- A 12 mm screw inside the rear end of a crane's boom moves 92 kg of balance weights along it. This part stops the screw from being pulled out rearward.
- It is fixed on the plain end of the screw, which has a cross hole for a 4 mm dowel pin, 20 mm long, pressed into the screw.
- It turns against the flange of a plain bush, 20 mm outside and 12 mm bore. The dowel's centre is 8 mm from the block that holds the bush, whose flange is 1 mm thick.
- The boom's floor lies 18 mm below the screw's axis.
- Worst load: the weights' pull with the boom at 50 degrees.
- Damp, seldom greased. 60 a year.

At 50 degrees the weights pull with 92 × 9.81 × sin 50° = 690 N. The dowel carries this in double shear at 690 / 25 = 28 MPa, so a plain pinned ring is enough.

I turn it from 303 bar, which doesn't rust in a damp tube. The bore is 12.1 mm, to slide over the screw. The outside is 22 mm: that covers the bush's whole 20 mm flange, hides both ends of the 20 mm dowel, and leaves 7 mm to the boom's floor.

The ring is 14 mm long with the cross hole in its middle, so its working face lies 7 mm from the dowel and meets the flange. The hole is reamed to 4.02 mm, a slip fit, because the screw already grips the dowel. Small chamfers of 0.3 mm keep the edges off the bush.

The part in build123d (millimetres):

```python
"""Trim collar."""

from build123d import *

TRIM_D = 12
TRIM_COLLAR = (22, 14)
TRIM_PIN = (4, 20)
PRESS = 0.02
UP, DOWN = (Align.CENTER, Align.CENTER, Align.MIN), (Align.CENTER, Align.CENTER, Align.MAX)
Y = Vector(0, 1, 0)
Z = Vector(0, 0, 1)


def spot(x, y, z, way=Z):
    """A place on a face, with its z axis along the face's normal."""
    return Location(Plane((x, y, z), z_dir=way))


def drill(places, d, depth):
    with Locations(*places):
        Cylinder(d / 2, depth, align=DOWN, mode=Mode.SUBTRACT)


def ring(bore, outside, length, edge=0.3):
    with BuildPart() as part:
        Cylinder(outside / 2, length, align=UP)
        Cylinder(bore / 2, length, align=UP, mode=Mode.SUBTRACT)
        if edge:
            chamfer(part.edges().filter_by(GeomType.CIRCLE), edge)
    return part.part


with BuildPart() as part:
    add(ring(TRIM_D + 0.1, *TRIM_COLLAR))
    drill([spot(0, TRIM_COLLAR[0] / 2, TRIM_COLLAR[1] / 2, Y)], TRIM_PIN[0] + PRESS, TRIM_COLLAR[0])

result = part.part
```
